- Holds the outer ring of a thin-section bearing in a robot lamp's waist.
- Datum: the bearing's axis and its lower face, z = 0.
- Bearing: 50 × 66 × 8 mm; its outer ring is 60.4 mm inside, its inner ring 55.6 mm outside.
- Deck that carries the part: face at z = 5, opening 73 mm across, surrounding wall 95 mm across. Six M3 threads with 6.4 mm metal heads on an 82 mm circle, from 30°; a 3 mm peg at (41, 0).
- Clamping ring: 91 mm outside, 63 mm inside, laid on top of the bearing and held by the same screws.
- A clamp 54 mm across rotates from z = −2 to 0.
- The part must shift up to 0.5 mm sideways before tightening.
- Load: 6.6 N m tipping. Make 20 a year.

The bearing's thin rings take the shape of their seat, so the seat must be round. I turn seat, spigot and flange in one chucking from hollow 6061 bar.

The 66 mm bore is 7.85 mm deep. The ring therefore stands 0.15 mm proud, and the clamping ring bears on it rather than on the flange. A 2 mm lip with a 63 mm opening supports the outer ring only and clears the rotating clamp by 4.5 mm all round.

The spigot is 72 mm across, with a 3 mm wall, and has 0.5 mm of play in the deck. The seven 4 mm holes give the same play round the screws and the peg. They still leave a ring of each metal head to bear on, 6.4 mm outside and 4 mm inside. The flange is 91 mm across and 2.85 mm thick.

The part in FreeCAD (millimetres):

```python
"""Bearing housing."""

import math
import FreeCAD as App
import Part
from FreeCAD import Vector

SET_HOLE = {3: 4}  # where a piece finds its own place before its screws are tightened
LEAD_IN = 0.5
SLEW_OD = 66
SLEW_B = 8
RING_PROUD = 0.15  # the outer ring stands out of its seat, so that the clamping ring bears on it
HOUSING_D, HOUSING_FLANGE_D, HOUSING_FLANGE_T = 72, 91, 3
HOUSING_LIP_D, HOUSING_LIP_T = 63, 2
HOUSING_PCD, HOUSING_SCREWS = 82, 6
DECK_PEG = (HOUSING_PCD / 2, 0)


def ring(radius, angles):
    return [(radius * math.cos(math.radians(a)), radius * math.sin(math.radians(a))) for a in angles]


HOUSING_HOLES = ring(HOUSING_PCD / 2, range(30, 360, 360 // HOUSING_SCREWS))
HOUSING_TOP = SLEW_B - RING_PROUD
HOUSING_PROFILE = [  # radius and height; the bore is H7 for the slewing bearing
    (HOUSING_LIP_D / 2, -HOUSING_LIP_T), (HOUSING_D / 2 - LEAD_IN, -HOUSING_LIP_T), (HOUSING_D / 2, LEAD_IN - HOUSING_LIP_T), (HOUSING_D / 2, SLEW_B - HOUSING_FLANGE_T),
    (HOUSING_FLANGE_D / 2, SLEW_B - HOUSING_FLANGE_T), (HOUSING_FLANGE_D / 2, HOUSING_TOP), (SLEW_OD / 2 + LEAD_IN, HOUSING_TOP), (SLEW_OD / 2, HOUSING_TOP - LEAD_IN),
    (SLEW_OD / 2, 0), (HOUSING_LIP_D / 2, 0)]

points = [Vector(r, 0, z) for r, z in HOUSING_PROFILE]
profile = Part.Face(Part.makePolygon(points + points[:1]))
housing = profile.revolve(Vector(0, 0, 0), Vector(0, 0, 1), 360)
holes = [Part.makeCylinder(SET_HOLE[3] / 2, SLEW_B, Vector(x, y, 0)) for x, y in (*HOUSING_HOLES, DECK_PEG)]
housing = housing.cut(holes)

result = housing
Part.show(result)
```
